Design the piece that holds the two nose bearings of a 24,000 rpm spindle on its aluminium motor body. The datum is the body's front face, with x positive into the motor; y and z start at the shaft axis.
- Bearings: two, 32 outside, 9 wide, from x = -18 to 0. Their outer rings need a shoulder at x = 0 with a bore of about 28.
- A screwed cap, 60 across with an M42 x 1 internal thread, clamps the rings at x = -18. Its rim ends at x = -10.6. Pairs may be 0.5 narrow.
- Body: bore 58, M4 threads at y ±32, z ±13.3.
- Air outlets to keep open: outside radius 32.3, at |z| below 7 and above 19.3.
- Coils start at x = 4.7.
- Loads: 194 N radial, 280 N thrust into the motor.
- Runs at about 75 °C. Yearly need: 5,000.

The bearings must stay tight at 75 °C. An aluminium seat would open by about 11e-6 x 32 x 50 = 0.018 mm against steel rings, so this is C45, turned and nickel plated. Bore and shoulder are ground in one holding, from the front. The spigot and the flange's rear face are then ground with the piece held on an arbor in that bore, to keep the shaft in line with the body.

The 32 mm bore is 17.4 mm deep, so the rings stand 0.6 mm proud. The cap's rim has the same 0.6 mm gap, so it still clamps a pair that is 0.5 mm narrow.

Thrust presses the flange against the body, so the screws don't carry it. The flange is 63 mm across, inside the air outlets. Four 10 mm wide lugs reach out between the outlets to the M4 screws. Their heads sink into 7.5 mm pockets, which clear the 60 mm cap by 0.9 mm.

The 57.99 mm spigot is 3 mm long and stops 1.7 mm short of the coils.

CAD program (build123d, mm):

```python
"""Front housing."""

from build123d import *

FRONT_BORE = 58
SPIGOT_L = 3
SPIGOT_PLAY = 0.01
M4_CLEAR = 4.5


def four(y, z):
    return [(y, z), (-y, z), (-y, -z), (y, -z)]


LUG_Z = 13.3
FRONT_SCREWS = four(32, LUG_Z)
BRG_D = 32
BRG_W = 9
FRONT_BRG_X = -2 * BRG_W
RING_LAND = 28
RELIEF = 1.5
BREAK = 0.5
FRONT_D, NOSE_D, NOSE_L, LUG_L, LUG_W, LUG_Y, LUG_ROOT_R, POCKET_D, POCKET_L = 63, 60, 10, 9, 10, 37, 3.2, 7.5, 5
CAP_THREAD, CAP_GAP = 42, 0.6  # M42 x 1; the gap lets the cap clamp the narrowest bearing pair
BOSS_X = FRONT_BRG_X + CAP_GAP
FRONT_BOSS = [(BOSS_X, CAP_THREAD - 1.4), (BOSS_X + 0.7, CAP_THREAD), (-NOSE_L, CAP_THREAD), (-NOSE_L, NOSE_D), (-LUG_L, NOSE_D + 1.5)]
FRONT_SPIGOT = [(0, FRONT_BORE - SPIGOT_PLAY), (SPIGOT_L - BREAK, FRONT_BORE - SPIGOT_PLAY), (SPIGOT_L, FRONT_BORE - 1)]
FRONT_IN = [(BOSS_X, BRG_D + 0.6), (BOSS_X + BREAK, BRG_D), (0, BRG_D), (0, RING_LAND), (SPIGOT_L, RING_LAND)]
BOSS_RELIEF, SEAT_RELIEF = (-NOSE_L - RELIEF, CAP_THREAD - 1.4), (-RELIEF, BRG_D + 0.3)


def section(outside, inside):
    """Half section of a turned piece."""
    return Face(Wire.make_polygon([(x, d / 2) for x, d in dict.fromkeys([*outside, *inside[::-1]])]))


def plain(d, start, end):
    return [(start, d), (end, d)]


def ring(d, bore, start, end):
    return section(plain(d, start, end), plain(bore, start, end))


def across(x):
    return Plane.YZ.offset(x)


def corners_on(sketch, d):
    """Where lugs meet the circle of diameter d."""
    return sketch.vertices().filter_by(lambda v: abs(Vector(v).length - d / 2) < 0.01 and abs(v.Y) > 1)


def front_outline(root_r=LUG_ROOT_R):
    with BuildSketch() as outline:
        with Locations((0, LUG_Z), (0, -LUG_Z)):
            RectangleRounded(2 * LUG_Y, LUG_W, 2)
        Circle(FRONT_D / 2)
        if root_r:
            fillet(corners_on(outline, FRONT_D), root_r)
    return outline.sketch


with BuildPart() as front:
    extrude(Plane.YZ * front_outline(), -LUG_L)
    revolve(section(FRONT_BOSS + FRONT_SPIGOT, plain(0, BOSS_X, SPIGOT_L)), Axis.X)
    revolve(section(FRONT_IN, plain(0, BOSS_X, SPIGOT_L)), Axis.X, mode=Mode.SUBTRACT)
    revolve(ring(CAP_THREAD, BOSS_RELIEF[1], BOSS_RELIEF[0], -NOSE_L), Axis.X, mode=Mode.SUBTRACT)
    revolve(ring(SEAT_RELIEF[1], 0, SEAT_RELIEF[0], 0), Axis.X, mode=Mode.SUBTRACT)
    with Locations(-across(-LUG_L)), Locations(*FRONT_SCREWS):
        CounterBoreHole(M4_CLEAR / 2, POCKET_D / 2, POCKET_L)

result = front.part
```
